A wearer sets the width of a hip exoskeleton by hand, and this lever tightens and frees the clamp at each side of the back. Measured from its pivot pin:

1. The pin is 3 mm across and 14 long. It passes through the eye of an M4 bolt; the eye is 5 mm wide and 8 across.
2. The lever pushes on a hard laminate pad, 14 mm wide and 8 high, centred on the bolt.
3. The pad stands 0.8 mm proud of the clamp's flat back, which ends 60.5 mm below the pin.
4. Shutting must draw the bolt by about 0.9 mm, up to 800 N, with no more than 30 N from a finger.
5. It must stay shut while walking, lie close to the clamp, and open by 120 degrees.

It is used outdoors, with cold or gloved hands. We need 6,000 a year.

An eccentric gives a short, strong pull in one sweep. Its round face has a radius of 4 mm, with its centre 1.2 mm off the pin. Shut, it lies 14 degrees past centre, so the bolt itself holds it: 800 N x 1.2 mm x sin 14° = 0.23 N m. I expect 20 to 25 N at the tip, to be tested.

The curved blade, eccentric and fork suit die casting in A380 at 6,000 a year. Parallel to the die's draw, the blade's rim and the foot of the fork's slot would drag in the die, so both have at least 1 degree a side, from a parting level with the eccentric's middle. The fork's slot is 5.8 mm wide for the 5 mm eye. The pin's hole is drilled and reamed through both cheeks after casting.

The tip lies 70.5 mm below the pin, so it reaches 10 mm past the clamp and turns outward for a finger. The blade is 4 mm thick: at the foot of the fork's slot, 30 N x 64.5 mm / 23.8 mm³ = 81 MPa. An oval window of about 8 x 30 mm saves metal, and widens by 2 degrees a side so that the core draws out. A heel ends the opening. The freed clamp springs back by 0.9 mm, which leaves 5.16 - 0.9 = 4.26 mm from pin to pad: a heel that reached 5.16 mm toward the pad at 120 degrees, 3.5 mm above the pin, would stop the lever at about 108, 12 short of the need. So this one reaches 4.26 mm, and the lever opens to about 121 degrees. Pushed on, it still tightens the clamp again. The heel therefore ends 5 mm above the pin, 1 mm past the pad's edge, so that a finger can't tip it over the pad: that would draw the clamp further than shutting does, and take at least 800 N x 4 mm / 70.5 mm = 45 N at the tip.

CAD program (CadQuery, mm):

```python
"""Latch lever. The eccentric draws the bolt by 0.9, half to close the play and half to spring the jaws: 800 N in the bolt, 1440 N on the bar, and 20 to 25 N at the tip to shut or open it."""

from math import cos, radians, sin, tan
import cadquery as cq

LATCH_OPEN = 120
COLLAR_BACK = -18
LATCH_PIN = 3
CAM_R, CAM_THROW, CAM_PAST, HEEL = 4, 1.2, 14, 5  # the lever's knuckle is an eccentric that shuts so many degrees past centre
CLAMP_SPRING = 0.9  # the freed clamp brings the pad so much nearer to the pin
LATCH_PAD_T = 2
LATCH_PAD_SUNK = 1.2
LEVER_W, LEVER_BELLY, LEVER_WIDEST, LEVER_L, LEVER_T, LEVER_FORK, LEVER_DRAFT, LEVER_REST = 14, 15.2, 47, 70.5, 4, 5.8, 1, 55
LEVER_WINDOW, LEVER_WINDOW_DROP, LEVER_WINDOW_DRAFT = (4, 15), 49, 2  # the oval's half axes, its middle below the pin, and its draft


def polar(r, angle):
    return r * cos(radians(angle)), r * sin(radians(angle))


LATCH_PAD_Y, CAM_SHUT = COLLAR_BACK + LATCH_PAD_SUNK - LATCH_PAD_T, CAM_R + polar(CAM_THROW, CAM_PAST)[0]
LATCH_Y = LATCH_PAD_Y - CAM_SHUT

CAM_MIDDLE = polar(CAM_THROW, CAM_PAST)


def lever_blade(x0, width):
    """The inner face of the lever's blade: it arches over the collar, rests on it and turns out again for the finger."""
    reach = COLLAR_BACK - LATCH_Y
    inner = [(0.4, 0), (0, -22), (reach, -LEVER_REST), (reach - 3, -LEVER_L - 1)]
    outer = [(x - LEVER_T, y) for x, y in inner]
    tangents = [(0, -1), (0, -1), (0, -1), (-0.35, -0.94)]
    return (
        cq.Workplane("YZ", origin=(x0, 0, 0))
        .spline(inner, tangents=tangents)
        .lineTo(*outer[-1])
        .spline(outer, tangents=tangents)
        .moveTo(*outer[0])
        .lineTo(*inner[0])
        .wire()
        .extrude(width)
    )


def lever_window():
    """It widens toward the collar, so that the die's core draws out of it."""
    small, large = [[half + y * tan(radians(LEVER_WINDOW_DRAFT)) for half in LEVER_WINDOW] for y in (-8, 8)]
    return (
        cq.Workplane("XZ", origin=(0, -8, -LEVER_WINDOW_DROP))
        .ellipse(*small)
        .workplane(offset=-16)
        .ellipse(*large)
        .loft(ruled=True)
    )


def lever_face(y, lean=0):
    """The lever seen from behind, drawn in by its draft; the tip goes in twice as far, so that its curve has the full draft all round."""
    half, belly = LEVER_W / 2 - lean, LEVER_BELLY / 2 - lean
    return (
        cq.Workplane("XZ", origin=(0, y, 0))
        .moveTo(half, -18)
        .lineTo(half, 6)
        .lineTo(-half, 6)
        .lineTo(-half, -18)
        .spline([(-belly, -LEVER_WIDEST)], tangents=[(0, -1), (0, -1)], includeCurrent=True)
        .ellipseArc(belly, LEVER_L - LEVER_WIDEST - 2 * lean, 180, 360)
        .spline([(half, -18)], tangents=[(0, 1), (0, 1)], includeCurrent=True)
        .close()
        .val()
    )


belly = LEVER_BELLY / 2
c, s = polar(1, LATCH_OPEN)
heel = (c * (CAM_SHUT - CLAMP_SPRING) - s * HEEL, s * (CAM_SHUT - CLAMP_SPRING) + c * HEEL)  # at 120 degrees the heel reaches the freed clamp's pad, and past its edge
cam = [(CAM_MIDDLE[0] + x, CAM_MIDDLE[1] + y) for x, y in (polar(CAM_R, angle) for angle in (-60, 21.5, 103))]
side = (
    cq.Workplane("YZ", origin=(-belly - 1, 0, 0))
    .moveTo(*cam[0])
    .threePointArc(cam[1], cam[2])
    .lineTo(*heel)
    .lineTo(heel[0] + 0.2, 0)
    .lineTo(-3, -6)
    .lineTo(-0.5, -6)
    .close()
    .extrude(2 * belly + 2)
    .union(lever_blade(-belly - 1, 2 * belly + 2))
)

level, lean = CAM_MIDDLE[0], 8 * tan(radians(LEVER_DRAFT))  # the die parts level with the eccentric's middle; the rim and the fork's slot have draft to both sides of it
rim = cq.Solid.makeLoft([lever_face(level + y, inset) for y, inset in ((-8, lean), (0, 0), (8, lean))], True)

slot = cq.Sketch().rect(LEVER_FORK, 17).vertices().fillet(2.5).reset()
fork = cq.Workplane("XZ", origin=(0, level, 1.5)).placeSketch(slot)
pin = cq.Workplane("YZ").circle(LATCH_PIN / 2).extrude(LEVER_W, both=True)

result = (
    side.intersect(cq.Workplane(obj=rim))
    .cut(fork.extrude(8, taper=-LEVER_DRAFT))
    .cut(fork.extrude(-8, taper=-LEVER_DRAFT))
    .cut(lever_window())
    .cut(pin)
)
```
